- Four of these guide the pins of a gimbal ring that slides and tilts inside a grinding spindle's housing. 1,200 a year.
- Datum: spindle axis, and the housing's joint face at x = 0.
- Pocket for each, in an aluminium ring: 24 mm wide, floor 79.5 mm from the axis, 4.5 mm radius along both floor corners, x = 0 to 30, open at the joint face.
- The part that closes the joint has a spigot, 143.92 mm across, that reaches in to x = 2.
- Two of the pins have round heads, 7.96 mm across, straight out to 75 mm from the axis and domed to 76.5. They travel from x = 11 to 21.
- The other two have flat key heads, 7.94 mm wide and 14 long, with centres between x = 9 and 22.5. They swing out to 76.3 mm from the axis.
- The gimbal ring itself swings out to 70.8 mm.
- Load: up to 330 N across the travel, on one pin.
- The pins enter endways at assembly, four at once.
- Greased.

A round pin presses 330 N onto a line 3.5 mm long. That would mark the aluminium, so the track is a hard insert: O1 tool steel, milled, hardened, and ground on face, back, sides and groove.

One groove suits both kinds of head, so all four liners are the same piece. It is 8 mm wide, for 0.04 to 0.06 mm of play, and 5.5 mm deep. With the face at 71.5 mm the groove's floor lies at 77, half a millimetre clear of the round heads, and the gimbal ring passes 0.7 mm under the face.

Each end of the groove flares by 1 mm a side over 1.5 mm, which leads the four pins in together.

The block is 27.8 x 23.8 x 7.9 mm. That leaves 0.1 mm to the pocket at the back, at both sides and at the x = 30 end, and 0.1 mm to the spigot at the other end. Adhesive fills the gap to the pocket, so the liners can be set in line on a gauge while it cures. Two 4.5 mm chamfers on the back clear the pocket's rounded corners.

The model, in CadQuery:

```python
"""Groove liner. Its face lies on z = 0, 71.5 mm from the spindle axis, with z toward the axis. The groove runs along X, and x = 0 is the liner's middle, 16 mm from the housing's joint face. All four are bonded on one gauge, which sets the grooves in line."""

import cadquery as cq

CAVITY_L = 30
SPIGOT_L = 2
GROOVE_W, GROOVE_DEPTH, GROOVE_CORNER, FLARE_L, FLARE_W = 8, 5.5, 0.5, 1.5, 1
LINER_W, LINER_FACE, LINER_BACK, LINER_CORNER = 24, 71.5, 79.5, 4.5
BOND = 0.1  # glue line
LINER_T, LINER_L = LINER_BACK - BOND - LINER_FACE, CAVITY_L - SPIGOT_L - 2 * BOND


def groove_flank(stock=0):
    """One side of a liner's groove, with the flare that leads the pin in at each end."""
    x, y, flare = LINER_L / 2, GROOVE_W / 2, FLARE_L * (1 + stock / FLARE_W)
    return [(-x, y + FLARE_W), (flare - x, y - stock), (x - flare, y - stock), (x, y + FLARE_W)]


groove = (
    cq.Workplane("XY")
    .polyline([(-x, side * y) for side in (1, -1) for x, y in groove_flank()[::side]])
    .close()
    .extrude(-GROOVE_DEPTH)
)

liner = (
    cq.Workplane("XY", origin=(0, 0, -LINER_T))
    .box(LINER_L, LINER_W - 2 * BOND, LINER_T, centered=(True, True, False))
    .edges("|X and <Z")
    .chamfer(LINER_CORNER)
    .cut(groove)
    .edges()
    .filter(lambda edge: abs(edge.Center().z + GROOVE_DEPTH) < 0.01 and abs(edge.Center().y) > 1)
    .fillet(GROOVE_CORNER)
)

result = liner
```
